A servomotor turns a robot's waist through a gear pair, of which this is the small one. From the shoulder of the motor's shaft, the 22 mm journal runs 38 mm to its end, with a 6 mm wide key and an M6 thread in the end. The mating wheel has 96 teeth, module 2, 20 degrees, and lies between 21 and 37 mm from the shoulder, its axis 126 mm from the shaft's. Motor and pinion go in together through a 100 mm hole into a greased chamber. The motor gives 8 N m steadily and 24 N m at peak, in both directions, at up to 3,720 rpm. 300 are needed each year.

With 126 mm between axes and 96 teeth opposite, the pinion gets 30 teeth and measures 64 mm over the tips, so it drops easily through the 100 mm hole. At peak, 24 N m on a 30 mm pitch radius is 800 N, and the contact stress is about 500 MPa. I use 42CrMo4 bar already tempered to 30 HRC: turn it, broach the keyway, grind the bore, then hob on that bore, so that nothing distorts afterwards. The teeth are 19 mm wide and overlap the wheel by 1.5 mm at each side, which forgives small errors in height. Between teeth and shoulder the blank drops to a 40 mm hub, still with 6.2 mm of metal over the keyway. At 38.5 mm the pinion is half a millimetre longer than the journal, so the end screw and its washer clamp the pinion and not the shaft.

The model, in CadQuery:

```python
"""Waist pinion."""

import math
import cadquery as cq

KEYS = {10: (3, 1.4), 14: (5, 2.3), 19: (6, 2.8), 22: (6, 2.8)}  # DIN 6885: shaft -> key's width, keyway's depth in the hub


def polar(radius, angle):
    return radius * math.cos(math.radians(angle)), radius * math.sin(math.radians(angle))


MOTOR_130 = dict(shaft=22, shoulder=12, shaft_len=50)
WAIST_MODULE, WAIST_TEETH = 2, (30, 96)
BACKLASH = 0.06  # modules, on each wheel
WHEEL_W = 16
WAIST_PINION_LEN = MOTOR_130["shaft_len"] - MOTOR_130["shoulder"] + 0.5
HUB_R, HUB_LEN = 40 / 2, WAIST_PINION_LEN - WHEEL_W - 3
TIP_R = WAIST_MODULE * (WAIST_TEETH[0] + 2) / 2
EDGE = 0.5


def half_tooth(module, teeth, radius):
    """Half the angle that an involute tooth of 20 degrees takes up at a radius."""
    pressure = math.radians(20)
    roll = math.acos(min(1, module * teeth / 2 * math.cos(pressure) / radius))
    return math.degrees((math.pi / 2 - BACKLASH) / teeth + math.tan(pressure) - pressure - math.tan(roll) + roll)


def tooth_gaps(module, teeth, length):
    """Involute gaps all round, with a tooth on +X."""
    radii = [module * (teeth / 2 + k) for k in (-1.25, 0, 1.1)]
    flank = [polar(r, 180 / teeth - half_tooth(module, teeth, r)) for r in radii]
    other = [(x, -y) for x, y in flank]
    gap = (
        cq.Workplane("XY")
        .moveTo(*flank[0])
        .threePointArc(flank[1], flank[2])
        .lineTo(*other[2])
        .threePointArc(other[1], other[0])
        .close()
        .extrude(length)
        .val()
    )
    return (
        cq.Workplane("XY")
        .polarArray(0, 180 / teeth, 360, teeth)
        .eachpoint(lambda loc: gap.moved(loc))
    )


bore_r = MOTOR_130["shaft"] / 2
pinion = (
    cq.Workplane("XZ")
    .polyline([
        (HUB_R - EDGE, 0),
        (HUB_R, EDGE),
        (HUB_R, HUB_LEN),
        (TIP_R - EDGE, HUB_LEN),
        (TIP_R, HUB_LEN + EDGE),
        (TIP_R, WAIST_PINION_LEN - EDGE),
        (TIP_R - EDGE, WAIST_PINION_LEN),
        (bore_r + EDGE, WAIST_PINION_LEN),
        (bore_r, WAIST_PINION_LEN - EDGE),
        (bore_r, EDGE),
        (bore_r + EDGE, 0),
    ])
    .close()
    .revolve(360, (0, 0, 0), (0, 1, 0))
)

key_width, key_depth = KEYS[MOTOR_130["shaft"]]
keyway = cq.Workplane("XY").box(bore_r + key_depth, key_width, WAIST_PINION_LEN, centered=(False, True, False))

pinion = pinion.cut(keyway).cut(tooth_gaps(WAIST_MODULE, WAIST_TEETH[0], WAIST_PINION_LEN))

result = pinion
```
